The 24 V coil of our plug-in relay needs a former for 4,600 turns of enamelled wire, 0.106 mm copper. Allow 80 mm² of winding section, and 0.8 mm of radius above it for tape and two flat solder lugs.

Measure from the coil's axis and from the inner face of the steel frame behind it. A 7 mm steel core runs along the axis. Its 9.5 mm head begins 15.7 mm ahead of the frame and closes the space for this part. The frame's top leg, 18 mm wide, passes 12.3 mm above the axis. Two screw collars end 12.0 mm below it.

Leads are soldered to the lugs at the sides, so the part may not turn on the core by more than 3 degrees. The coil gives off 1.4 W under a closed cover, and a failed coil must not set the part alight. We need 100,000 a year, one per relay.

The winding section sets the proportions. Between a 9 mm barrel and a 20.6 mm winding there is 5.8 mm of depth; over a mean length of 13.8 mm that gives 80 mm². The cheeks are 22.2 mm across, which leaves the 0.8 mm for tape and lugs.

I mould it in flame-retardant nylon. The glass fibre keeps the thin cheeks stiff against the wire. Two side jaws form the winding room, so each cheek thins from 1.0 mm at the barrel to 0.85 mm at the rim, and the jaws draw off freely. Two pins meet in the middle of the bore, which therefore narrows from 7.4 mm at the ends to 7.2 mm. The core passes with play, and the barrel keeps at least 0.8 mm of wall.

A round former could spin on a round core. The front cheek therefore has a flat-topped tab, 12 mm wide, that reaches 12.2 mm above the axis. It meets the frame's leg within about two degrees, depending on how the bore sits on the core.

The part in CadQuery (millimetres):

```python
"""Bobbin, stood on its back cheek.

Z runs forward along the coil's axis from the frame's inner face; +Y is up in the relay.
"""

import math

import cadquery as cq

DRAFT = 0.7
PLAY, FIT = 0.2, 0.1  # where pieces move, and where they sit
COIL_Z, FRAME_BACK, HINGE_Y, HINGE_Z = 59, 15.4, -3.5, 72.8
IRON_T = 1.5
IRON_R = 1.2
CORE_D = 7
POLE_T = 1.6
SHIM_T = 0.1
CORE_L = FRAME_BACK - IRON_T - HINGE_Y - SHIM_T
BOBBIN_L, BOBBIN_D, BOBBIN_WALL = CORE_L - POLE_T, 22.2, 1
WINDING_ID = 9
CHEEK_TAPER = 0.15
BACK_TOP = HINGE_Z - COIL_Z - IRON_T - IRON_R


def turned(corners):
    """A round piece from its half section (radius, z)."""
    return cq.Workplane("XZ").polyline(corners).close().revolve(360, (0, 0), (0, 1))


rim = BOBBIN_WALL - CHEEK_TAPER
bobbin = turned([
    (0, 0),
    (BOBBIN_D / 2, 0),
    (BOBBIN_D / 2, rim),
    (WINDING_ID / 2, BOBBIN_WALL),
    (WINDING_ID / 2, BOBBIN_L - BOBBIN_WALL),
    (BOBBIN_D / 2, BOBBIN_L - rim),
    (BOBBIN_D / 2, BOBBIN_L),
    (0, BOBBIN_L),
])

# a flat under the frame's leg stops it turning
flat = cq.Workplane("XY", origin=(0, 0, BOBBIN_L - rim)).box(
    12, BACK_TOP + IRON_R - FIT, rim, centered=(True, False, False)
)

bore_r = CORE_D / 2 + PLAY
waist_r = bore_r - BOBBIN_L / 2 * math.tan(math.radians(DRAFT))
bore = turned([(0, 0), (bore_r, 0), (waist_r, BOBBIN_L / 2), (bore_r, BOBBIN_L), (0, BOBBIN_L)])

result = bobbin.union(flat).cut(bore)
```
